We need a bracket base that holds a wheel leg or a lifting cylinder on a concrete screed's cross beam. The beam is a 100 mm square tube with 8 mm corner radii. The base must go on from the front, because other units block the way along the tube; the next one can stand only 110 mm away, centre to centre. Measured from the base's middle plane, it carries either two 8 mm plates centred at ±38 mm or two 6 mm ribs centred at ±46 mm, welded on. In work it passes a moment of 0.28 kN·m into the tube, together with up to 3.5 kN of vertical force. A 10 mm dowel in its front, on the tube's mid-height, sets its place in an 11.5 mm hole in the tube. It works in wet cement. The yearly need is 700.

Going on from the front calls for a U that is open at the back. At 700 a year one extrusion die pays for itself: each piece is sawn off 100 mm long, which carries the ribs and leaves 10 mm to the next unit. 6061-T6 is light and can be welded. Wet cement is alkaline and eats bare aluminium, so the base is painted once its plates or ribs are welded on.

The web is 5 mm thick, the flanges 6 and 6.5 mm. The inside is 100.5 mm high, so it slides over the tube, and a 2 mm lead-in at each flange tip helps it start. Its inner corners have a 7 mm radius, tighter than the tube's 8 mm, so they don't ride on the tube's corners.

Two 11 mm holes through both flanges, 59 mm behind the tube's middle, take M10 bolts that draw the flanges shut. At that distance an 18 mm spacer on each bolt just touches the tube's back and closes the socket. The dowel's seat is reamed to 9.97 mm for a press fit. The dowel only locates; the clamp carries the load.

The part in FreeCAD (millimetres):

```python
"""Saddle. A U that slides on its tube from the front; two bolts behind the tube draw its flanges down on it, and then on their spacers."""

import FreeCAD as App
import Part
from FreeCAD import Vector

TUBE = 100
SADDLE_T, SADDLE_FLANGE, SADDLE_R, SADDLE_W, SADDLE_BACK, SADDLE_PLAY = 5, 6, 7, 100, 75, 0.5
SADDLE_OUT, SADDLE_TOP = TUBE / 2 + SADDLE_T, TUBE / 2 + SADDLE_PLAY + SADDLE_FLANGE
SPACER_D = 18
SADDLE_BOLT_X, SADDLE_BOLT_Y = -(TUBE + SPACER_D) / 2, 28
DOWEL_SEAT = 9.97
CLEAR = {3: 3.4, 6: 6.6, 8: 9, 10: 11, 12: 13.5, 16: 17.5}
X = Vector(1, 0, 0)
Z = Vector(0, 0, 1)
SIDES = (-1, 1)


def drill(shape, diameter, start, way, depth):
    """A hole from start along way."""
    return shape.cut(Part.makeCylinder(diameter / 2, depth, Vector(*start), way))


def saddle_section():
    """The lower flange, which the wheel's load presses on, lies flat on the tube; all the play is under the upper one."""
    lead = (6, 2)
    half = lambda inside: [(SADDLE_OUT, SADDLE_TOP, SADDLE_R + SADDLE_T), (-SADDLE_BACK, SADDLE_TOP, 1), (-SADDLE_BACK, inside + lead[1], 1), (lead[0] - SADDLE_BACK, inside), (TUBE / 2, inside, SADDLE_R)]
    return half(TUBE / 2 + SADDLE_PLAY) + [(x, -z, *r) for x, z, *r in half(TUBE / 2)[::-1]]


section = saddle_section()
corners = [Vector(x, -SADDLE_W / 2, z) for x, z, *r in section]
part = Part.Face(Part.makePolygon(corners + corners[:1])).extrude(Vector(0, SADDLE_W, 0))
for radius in (SADDLE_R + SADDLE_T, SADDLE_R, 1):
    middles = [Vector(x, 0, z) for x, z, *r in section if r == [radius]]
    edges = [e for e in part.Edges if any(e.CenterOfMass.distanceToPoint(m) < 0.001 for m in middles)]
    part = part.makeFillet(radius, edges)

for side in SIDES:
    part = drill(part, CLEAR[10], (SADDLE_BOLT_X, side * SADDLE_BOLT_Y, SADDLE_TOP), -Z, 2 * SADDLE_TOP)
part = drill(part, DOWEL_SEAT, (SADDLE_OUT, 0, 0), -X, SADDLE_T)

result = part
Part.show(result)
```
